- Two of these hold up the load deck of a robot chassis and tie its side walls together; 200 a year.
- Datum: the deck's underside, at the middle of the bar.
- Side walls: inside faces 112 mm to each side. Each wall is 3 mm thick and sends in two M4 × 10 screws, 15 mm below the datum and 8 mm either side of the bar's centreline.
- Deck: 4 mm thick, with M4 × 10 screws 106 mm to each side, again 8 mm either side of the centreline.
- Cables cross beneath, from 22 mm below the datum.
- A radio receiver (36 × 18 mm) and fuse holders (30 × 16 mm) are taped to its long sides.
- Load: 1,000 N on the deck, which may all fall on the middle of one bar.
- It sits inside the body, in some dust. Every gram counts, since two people lift the machine.

The bar is a short beam with screws only at its ends, so metal belongs there and along the edges. I saw it from 30 × 20 mm 6061 flat bar, 224 mm long, which fits between the walls and stays clear of the cables.

A channel 192 × 24 mm and 17 mm deep is milled from below. It leaves a 3 mm top, two 3 mm ribs and a solid 16 mm block at each end, and saves about 0.2 kg. With all 1,000 N at mid-span, 1,000 × 224 / 4 = 56 N m; over 554 mm³ that is 101 MPa, well below yield.

The end blocks take both sets of M4 threads. The wall threads are 8.5 mm deep in holes of 10.6 mm, which stay inside the block. The deck threads are 7.5 mm deep; their drilled ends stop 3.4 mm above the wall screws' threads. Corners of 6 mm radius suit an ordinary end mill.

The model, in OpenSCAD:

```openscad
// Crossbar.

$fn = 96;

DECK_Z = 240;
DECK_T = 4;
SHEET_T = 3;
SIDE_X = 115;
WALL_TOP = DECK_Z - DECK_T;
INSIDE_X = SIDE_X - SHEET_T;
BAR_W = 30;
BAR_H = 20;
CHANNEL = [192, 24, 6];  // under each crossbar: length, width, corner
CHANNEL_DEEP = 17;
SCREW_PAIR = 16;
DECK_SCREW_X = 106;
DECK_TAP = 7.5;
TOP_SCREW_Z = WALL_TOP - 15;
SCREW_D = 4;
PITCH = 0.7;
TAP_DEPTH = 8.5;
SIDES = [-1, 1];
eps = 0.01;

// A blind thread, drilled three pitches deeper.
module tapped(d, depth = TAP_DEPTH) {
    translate([0, 0, -depth])
        cylinder(d = d, h = depth + eps);
    translate([0, 0, -depth - 3 * PITCH])
        cylinder(d = d - PITCH, h = depth + 3 * PITCH + eps);
}

module rounded_rectangle(length, width, corner) {
    offset(r = corner)
        square([length - 2 * corner, width - 2 * corner], center = true);
}

difference() {
    translate([-INSIDE_X, -BAR_W / 2, -BAR_H])
        cube([2 * INSIDE_X, BAR_W, BAR_H]);

    translate([0, 0, -BAR_H - eps])
        linear_extrude(height = CHANNEL_DEEP + eps)
            rounded_rectangle(CHANNEL[0], CHANNEL[1], CHANNEL[2]);

    for (s = SIDES, t = SIDES) {
        translate([s * DECK_SCREW_X, t * SCREW_PAIR / 2, 0])
            tapped(SCREW_D, DECK_TAP);
        translate([s * INSIDE_X, t * SCREW_PAIR / 2, TOP_SCREW_Z - WALL_TOP])
            rotate([0, s * 90, 0])
                tapped(SCREW_D);
    }
}
```
